Stacked 40 mm long, these sheets form the stator of a 400 W servo motor with twelve tooth coils, round a ten-pole rotor of 36.8 mm that turns at up to 6000 rpm, so the field alternates at up to 500 Hz. The stack is shrunk into a hot aluminium housing with a bore of 55.00 mm, which loosens by about 0.06 mm at work; a 1.5 mm pin through the housing then has to keep it from turning, reaching 0.8 mm inside the stack's rim behind one tooth. Each slot takes a 0.2 mm liner and two coil sides of 13 mm² with a 1.6 mm lane for the winding needle between them, cogging must stay under 1 % of 1.27 N m, and 4.8 million sheets are needed a year.

The field alternates fast, so the iron must be thin and insulated: 0.5 mm M400-50A with a phosphate coat, eighty to a stack. At 4.8 million a year it is stamped in a progressive die.

The rim is 55.08 mm, which gives 0.08 mm of shrink and still leaves some when hot. The bore of 37.6 mm leaves 0.4 mm of air round the rotor. Teeth are 4.3 mm wide. Each tooth's flux splits two ways behind it, so about 2.2 mm of iron behind the slots is enough, and the rest of the depth goes to copper. The slot mouth is 2.2 mm, which passes the needle in its 1.6 mm lane.

The pin needs one notch, 1.9 mm wide and 1.1 mm deep. I put the same notch behind all twelve teeth, because a single one would break the symmetry and add cogging.

The part in CadQuery (millimetres):

```python
"""Stator sheet."""

from math import cos, radians, sin
import cadquery as cq

FRAME = 60
SHEET_T = 0.5
SLOTS, STATOR_D, STATOR_BORE, SHRINK_FIT = 12, 55, 37.6, 0.08
SLOT_PITCH = 360 / SLOTS
FIRST_TOOTH = -SLOT_PITCH / 2
TOOTH_W, SLOT_FROM, SLOT_TO, SLOT_FLOOR, SLOT_MOUTH, SLOT_R = 4.3, 19.5, 24.9, 25.25, 2.2, 0.3
BACK_NOTCH = (1.1, 1.9)  # depth and width; every tooth has one, so that the stator keeps its symmetry and does not cog


def stator_slot():
    """The slot between two teeth, about the x axis."""
    half = radians(SLOT_PITCH / 2)
    flank = TOOTH_W / 2
    tip, root = ((r * cos(half) + flank * sin(half), flank * cos(half) - r * sin(half)) for r in (SLOT_FROM, SLOT_TO))
    slot = (
        cq.Workplane("XY")
        .polyline([(SLOT_FROM / cos(half), 0), tip, root, (SLOT_TO / cos(half), 0), (root[0], -root[1]), (tip[0], -tip[1])])
        .close()
        .extrude(SHEET_T)
        .edges("|Z")
        .filter(lambda e: abs(e.Center().y) > 1)
        .fillet(SLOT_R)
    )
    floor = cq.Workplane("XY").rect(2 * SLOT_FLOOR, FRAME).extrude(SHEET_T)
    mouth = cq.Workplane("XY").center(SLOT_FROM, 0).rect(4, SLOT_MOUTH).extrude(SHEET_T)
    return slot.intersect(floor).union(mouth)


def back_notch():
    """The notch in the stator's rim behind the tooth on the x axis."""
    depth, width = BACK_NOTCH
    return (
        cq.Workplane("XY")
        .center(STATOR_D / 2, 0)
        .rect(2 * depth, width)
        .extrude(SHEET_T)
        .edges("|Z")
        .fillet(SHEET_T)
    )


STATOR_SLOT, STATOR_NOTCH = stator_slot(), back_notch()

sheet = (
    cq.Workplane("XY")
    .circle((STATOR_D + SHRINK_FIT) / 2)
    .circle(STATOR_BORE / 2)
    .extrude(SHEET_T)
)
for i in range(SLOTS):
    sheet = sheet.cut(STATOR_SLOT.rotate((0, 0, 0), (0, 0, 1), i * SLOT_PITCH))
    sheet = sheet.cut(STATOR_NOTCH.rotate((0, 0, 0), (0, 0, 1), FIRST_TOOTH + i * SLOT_PITCH))

result = sheet
```
